On each side of a pallet vehicle, one swinging arm shares the weight between a drive wheel and a castor. Design that arm, alike for left and right; 600 are needed a year.

Positions from the wheel's axle, y rearwards, z up:

- Reducer at (0, 0): pilot 85 mm, eight M8 on a 105 circle, the first 37.5 degrees above the rearward line.
- Pivot bush at (160, 20): body 35 mm, flange 65 with six M6 screws on a 50 circle, the first straight rearwards.
- Castor's mounting plate: steel, top at z = 22, y = 288 to 372. The swivel axis is at y = 330, 53.5 inboard of the arm's middle; trail 20.
- Swing 3 degrees each way, ended by 30 mm rubber discs at y = -135 and 250, tops at z = -52.
- Loads: tyre 3.7 kN, wheel torque 120 N m, castor 4.1 kN.
- Room: the wheel's rim runs 17 outboard of the reducer's face; floor at z = -60, cut away under wheel and arm from y = -108 to 108; cable duct at z = 128. The fork that holds the pivot has its own floor at z = -23, from y = 130 to 190.

Only 17 mm lies between reducer and rim, so the arm is a flat plate, 15 thick, laser-cut from S355. Being flat, with lead-ins on both faces, it serves either side. Both seats are bored in one set-up, which keeps axle and pivot parallel.

At the pivot the castor's side gives the largest moment: 4.1 x (170 + 20) = 779 N m. The plate is 80 deep there, and bore and threads leave about 13,400 mm³: 58 MPa.

The castor stands inboard and twists the tail. With its trail turned inwards, that is 4.1 x 73.5 = 301 N m. The tail is therefore 74 deep where the mounting plate begins, which keeps the twist near 62 MPa. The plate is welded on under it.

Two facets on the underside are cut at the swing's angle, so that they meet the rubber discs flat at 3 degrees.

The model, in CadQuery:

```python
"""Rocker. Its x is the vehicle's y, and its y the height above the ground, so the wheel's axle is at (0, 100). It is the same from both faces, so it serves both sides."""

import math
import cadquery as cq

FLOOR_Z, PLATE = 30, 10
FLOOR_TOP = FLOOR_Z + PLATE
PIVOT_Y = 160
PIVOT_Z = 120
CASTOR_HEIGHT = 110
WHEEL_D = 200
AXLE_Z = WHEEL_D / 2
MOTOR_SLOPE, REDUCER_PILOT, REDUCER_PCD = 15, 85, 105
ROCKER_THICK = 15
ROCKER_R = 66
ROCKER_BELLY = 82
ROCKER_TAIL = (274, 362)
SWING = 3
TAIL_CREST, TAIL_TOP, TAIL_TIP = (250, 320), 196, 170  # the castor stands inboard and twists the rocker, so its tail is deep where the pad's welds begin
BUFFER_D, BUFFER_THICK, BUFFER_Y = 30, 8, (-135, 250)
CASTOR_PAD_THICK = 12
PIVOT_BUSH_D = 35
PIVOT_BUSH_PCD = 50
CLEAR = {3: 3.4, 4: 4.5, 5: 5.5, 6: 6.6, 8: 9, 10: 11}
LEAD_IN = 0.5
SIDES = (-1, 1)


def ring_of(pcd, count, start=0.0, at=(0, 0)):
    return [(at[0] + pcd / 2 * math.cos(a), at[1] + pcd / 2 * math.sin(a)) for a in (math.radians(start + 360 * k / count) for k in range(count))]


def holes(body, points, d):
    return body.faces(">Z").workplane(origin=(0, 0, 0)).pushPoints(points).hole(d)


def swung(u, z, angle, pivot=(PIVOT_Y, PIVOT_Z)):
    """Where a point comes to when it swings about the rocker's pivot."""
    c, s, (u0, z0) = math.cos(math.radians(angle)), math.sin(math.radians(angle)), pivot
    return u0 + (u - u0) * c - (z - z0) * s, z0 + (u - u0) * s + (z - z0) * c


ROCKER_SEATS = {REDUCER_PILOT: (0, AXLE_Z), PIVOT_BUSH_D: (PIVOT_Y, PIVOT_Z)}
ROCKER_BOLTS, ROCKER_TAPS = ring_of(REDUCER_PCD, 8, 22.5 + MOTOR_SLOPE, (0, AXLE_Z)), ring_of(PIVOT_BUSH_PCD, 6, 0, (PIVOT_Y, PIVOT_Z))
TOE, HEEL = ([swung(y + s * BUFFER_D / 2, FLOOR_TOP + BUFFER_THICK, way * SWING) for s in SIDES] for y, way in zip(BUFFER_Y, SIDES))  # they meet the buffers flat
TAIL_Z = CASTOR_HEIGHT + CASTOR_PAD_THICK

(root, end), back = ROCKER_TAIL, AXLE_Z + ROCKER_R - 4
outline = [
    *TOE, (0, TOE[1][1]), (PIVOT_Y - 45, ROCKER_BELLY), (PIVOT_Y + 37, ROCKER_BELLY), *HEEL,
    (root, TAIL_Z), (end, TAIL_Z), (end, TAIL_TIP), *((y, TAIL_TOP) for y in reversed(TAIL_CREST)),
    (PIVOT_Y, back), (0, back), (TOE[0][0], ROCKER_BELLY),
]
rocker = (
    cq.Workplane("XY")
    .polyline(outline)
    .close()
    .extrude(ROCKER_THICK)
    .union(cq.Workplane("XY", origin=(0, AXLE_Z, 0)).circle(ROCKER_R).extrude(ROCKER_THICK))
    .edges("|Z")
    .edges(cq.selectors.NearestToPointSelector((root, TAIL_Z, ROCKER_THICK / 2)))
    .fillet(10)
)

for d, at in ROCKER_SEATS.items():
    rocker = holes(rocker, [at], d)
# Lead-in chamfers on both mouths of the seats
rocker = rocker.edges("%CIRCLE").filter(lambda e: e.IsClosed()).chamfer(LEAD_IN)

rocker = holes(rocker, ROCKER_BOLTS, CLEAR[8])
rocker = holes(rocker, ROCKER_TAPS, 6)

result = rocker
```
